The first gear of a toy's drive sits on the motor and turns a nylon crown gear three times slower.

Take the motor's front face and shaft axis as datum. The steel shaft is 2 mm in diameter and 9 mm long; a bearing holder takes up the first 1.7 mm. The crown gear's axis crosses the shaft's line at right angles, 13.5 mm from the face, and its hub there is 4.6 mm across. It has 30 teeth of module 0.5 and 20 degrees pressure angle, between 7.3 and 8.5 mm from its own axis. The floor between those teeth lies 3.25 mm from the shaft axis, and they are 1.1 mm deep.

Speed is about 7,600 rpm, with 0.5 N mm running and 1 N mm at peak. The gears are greased, and no key or flat is available on the shaft. We need 100,000 a year.

Three to one against 30 teeth means 10 teeth of module 0.5. At 1 N mm the tooth force is only 1 / 2.5 = 0.4 N, so plastic will do. Acetal runs well against the nylon crown gear and moulds with teeth and bore finished.

The tip diameter is 6 mm, which leaves 0.25 mm to the floor between the crown's teeth. The root is 3.85 mm, leaving over 0.9 mm of wall round the bore.

The gear is 5 mm long. Pressed on flush with the shaft's end, it covers 4 to 9 mm from the motor, or 9.5 to 4.5 mm from the crown's axis: past both ends of the crown's teeth and clear of its hub.

With no flat to drive it, the bore must grip. It is 1.98 mm wide, with three small ribs that reach in to a 1.8 mm circle. They crush on the shaft, so the gear holds even if the bore comes out large. One end has a lead-in.

The part in CadQuery (millimetres):

```python
"""Motor pinion, along the shaft's axis: z = 0 is the end with the lead-in, which faces the motor 4 mm from its front face, and z points away from the motor."""

from math import acos, cos, degrees, pi, radians, sin, tan
import cadquery as cq

MODULE = 0.5
PRESSURE = 20
THINNING = 0.05
MOTOR_TEETH = 10
MOTOR_PINION_L = 5
PINION_PRESS = 0.02
CRUSH, CRUSH_RIBS, CRUSH_RIB_R = 0.2, 3, 0.3  # in the pinion's bore
MOTOR_SHAFT_D = 2


def onward(start, length, angle):
    return start[0] + length * cos(radians(angle)), start[1] + length * sin(radians(angle))


def lead_in(d, size=0.4):
    """The chamfer at the mouth of a hole that goes up from z = 0."""
    r, depth = d / 2 + size, 1.5 * size
    return cq.Workplane(obj=cq.Solid.makeCone(r, r - depth, depth))


def gear_outline(teeth, shift, addendum):
    """Involute teeth, the first on +x."""
    pitch, pressure = MODULE * teeth / 2, radians(PRESSURE)
    base, root, tip = pitch * cos(pressure), pitch - MODULE * (addendum + 0.35 - shift), pitch + MODULE * (addendum + shift)
    at_base = (pi * MODULE / 2 + 2 * shift * MODULE * tan(pressure) - THINNING) / (2 * pitch) + tan(pressure) - pressure
    flank = [(r, degrees(at_base - tan(acos(base / r)) + acos(base / r))) for r in (base, (base + tip) / 2, tip)]
    foot = flank[0][1]
    outline = cq.Workplane("XY").moveTo(*onward((0, 0), root, -foot))
    for k in range(teeth):
        middle = 360 * k / teeth
        rise, fall = [[onward((0, 0), r, middle + side * a) for r, a in flank] for side in (-1, 1)]
        if k > 0:
            outline = outline.lineTo(*onward((0, 0), root, middle - foot))
        outline = (
            outline.lineTo(*rise[0])
            .threePointArc(rise[1], rise[2])
            .lineTo(*fall[2])
            .threePointArc(fall[1], fall[0])
            .lineTo(*onward((0, 0), root, middle + foot))
        )
    return outline.close()


# The ribs still grip the shaft when the bore comes out large
ribs = (
    cq.Workplane("XY")
    .polarArray((MOTOR_SHAFT_D - CRUSH) / 2 + CRUSH_RIB_R, 0, 360, CRUSH_RIBS)
    .circle(CRUSH_RIB_R)
    .extrude(MOTOR_PINION_L)
)
bore = cq.Workplane("XY").circle((MOTOR_SHAFT_D - PINION_PRESS) / 2).extrude(MOTOR_PINION_L).cut(ribs)

pinion = (
    gear_outline(MOTOR_TEETH, 0.1, 0.9)
    .extrude(MOTOR_PINION_L)
    .cut(bore)
    .cut(lead_in(MOTOR_SHAFT_D - CRUSH))
)

result = pinion
```
